To clamp a bevel gear and its bearings on a hollow robot wrist shaft with 10 kN, a nut is needed that fits inside the gear's own front. Measured forward from the step in the gear that it presses on, whose bore is 25 mm with a keyway 4 wide and 1.8 deep, the shaft's M20x1 thread runs from 0.5 to 6 mm; the recess round it is 29.5 mm across and 6 deep, the gear's mouth in front of that narrows to 28 mm, and a bearing fitted later begins at 7 mm. The shaft's 15 mm bore must stay open for another shaft, the nut is loosened whenever the gear's shim is changed, and 300 are made a year.

The nut has to come in through the 28 mm mouth, and that rules out a standard lock nut. I make it 27.5 mm across and 6 mm long, which fills the recess and stays 1 mm off the later bearing.

There is no room for a spanner from the side. Two crossed slots in the front face, 5 mm wide and 2 deep, give four notches for a tube key that reaches in through the mouth. About 30 N m makes the 10 kN. Nothing in the nut's shape keeps it from working loose as the drive reverses, so its thread and the shaft's are degreased and set in medium-strength thread locker, which the tube key can still break when the shim is changed. Both threads are then cleaned and the locker is renewed.

Only a narrow ring, from the gear's 25 mm bore to the nut's chamfer at 26.5, carries that force, and the gear's keyway takes 3 of its 61 mm². It works out at 10,000 / 58 = 172 MPa, so I use 42CrMo4, hardened and tempered. The ring must also bear evenly, or the nut would bend the shaft and tilt the gear. The clamping face and the thread are therefore turned in one set-up, and the slots are milled afterwards.

The part in build123d (millimetres):

```python
"""Ring nut. Slim enough to pass the bearing seat in the driving bevel gear's mouth, which no standard lock nut is. It is tightened to 30 N m with a tube key.
Nothing in its shape locks it: both threads are degreased and set in medium-strength thread locker, afresh after each change of shim.
Its slotted front face lies on z = 0; the face at z = 6 presses on the gear's step."""

import math
from dataclasses import dataclass, replace
from build123d import *

STOCK = 3  # on the machined faces of castings
LEAD = 0.5  # lead-in chamfer of bores, pilots and shaft ends
CONE = 20  # degrees, of the lead-in over which a seal's lip is pushed


def bottom(z, x=0, y=0):
    return Plane((x, y, z), (1, 0, 0), (0, 0, -1))


def spun(plane, angle):
    return Plane(plane.location * Rot(0, 0, angle))


def box(u0, u1, v0, v1):
    return [(u0, v0), (u1, v0), (u1, v1), (u0, v1)]


def outline(plane, points, r=0):
    """A polygon on a plane with corners of radius r; a point may carry its own radius as a third number."""
    area = sum(a[0] * b[1] - b[0] * a[1] for a, b in zip(points, [*points[1:], points[0]]))
    points = list(points) if area > 0 else list(points)[::-1]
    face = Face(Wire.make_polygon([p[:2] for p in points]))
    for p in points:
        if radius := p[2] if len(p) > 2 else r:
            face = face.fillet_2d(radius, [min(face.vertices(), key=lambda v: math.dist((v.X, v.Y), p[:2]))])
    return plane * face


def profile(points):
    """A half section (radius, z) to be revolved about z."""
    return outline(Plane.XZ, points)


def block(plane, points, height, r=0, edge=0, foot=0, taper=0):
    """An extruded polygon: corners r, far edge and near edge rounded, walls leaning in by taper."""
    with BuildPart() as body:
        extrude(outline(Plane.XY, points, r), height, taper=taper)
        for radius, end in ((edge, -1), (foot, 0)):
            if radius:
                fillet(body.faces().sort_by(Axis.Z)[end].edges(), radius)
    return plane * body.part


def turned(plane, points):
    """A half section (radius, height) revolved about the plane's normal."""
    return plane * Solid.revolve(profile(points), 360, Axis.Z)


def boss(plane, d, height, edge=0, taper=0):
    return turned(plane, [(0, 0), (d / 2, 0), (d / 2 - height * math.tan(math.radians(taper)), height, edge), (0, height)])


def cone_length(d, tip):
    return (d - tip) / 2 / math.tan(math.radians(CONE))


def stepped(outside, inside=(), start=0, lead=LEAD, cones=()):
    """Half section of a turned piece from steps (diameter, z at which it ends), with every sharp edge chamfered.
    Cones gives the z of each shoulder over which a seal's lip passes, and the diameter at which its lead-in begins."""
    def corners(steps):
        return [(d / 2, z) for (d, end), begin in zip(steps, [start, *(z for _, z in steps)]) for z in (begin, end)]

    points = corners(outside) + corners(inside or [(0, outside[-1][1])])[::-1]
    section = []
    for k, p in enumerate(points):
        before, here, after = Vector(points[k - 1]), Vector(p), Vector(points[(k + 1) % len(points)])
        a, b = here - before, after - here
        if p[1] in cones and 2 * p[0] > cones[p[1]]:
            tip, run = (cones[p[1]] / 2, p[1]), cone_length(2 * p[0], cones[p[1]])
            section += [tip, (p[0], p[1] + run)] if a.X else [(p[0], p[1] - run), tip]
        elif p[0] and a.cross(b).Z > 0 and min(a.length, b.length) > 2.2 * lead:
            section += [tuple(here - a.normalized() * lead)[:2], tuple(here + b.normalized() * lead)[:2]]
        else:
            section.append(p)
    return section


@dataclass(frozen=True)
class Feature:
    name: str
    plane: Plane

    def seen_from(self, frame):
        """The feature in the coordinates of a piece that stands on the plane frame."""
        return replace(self, plane=Plane(frame.location.inverse() * self.plane.location))

    def places(self):
        return [self.plane.location * Pos(*p) for p in self.at]


@dataclass(frozen=True)
class Seat(Feature):
    """A flat face on the plane: round, or d x length with corners r. Nothing stands within inner."""

    d: float
    length: float = 0
    r: float = 25
    height: float = STOCK + 1
    inner: float = 0
    at: tuple = ((0, 0),)

    def shape(self):
        if self.length:
            return block(Plane.XY, box(-self.d / 2, self.d / 2, -self.length / 2, self.length / 2), self.height, self.r)
        return boss(Plane.XY, self.d, self.height)


def machine(*features):
    """Takes the features off the piece that is being built."""
    if features:
        add([place * shape for feature in features for shape in [feature.shape()] for place in feature.places()], mode=Mode.SUBTRACT)


NUT_THREAD, RING_NUT = (20, 1, 6), (27.5, 6)  # diameter, pitch and length; outside and length
RING_NUT_STEPS = ([RING_NUT], [(NUT_THREAD[0], RING_NUT[1])])
RING_NUT_SLOTS = [Seat("Key slots", spun(bottom(2), angle), RING_NUT[0] + 8, 5, r=2.4, height=2) for angle in (0, 90)]


def revolved(steps, *features, cones=()):
    with BuildPart() as piece:
        revolve(profile(stepped(*steps, cones=cones)), Axis.Z)
        machine(*features)
    return piece.part


result = revolved(RING_NUT_STEPS, *RING_NUT_SLOTS)
```
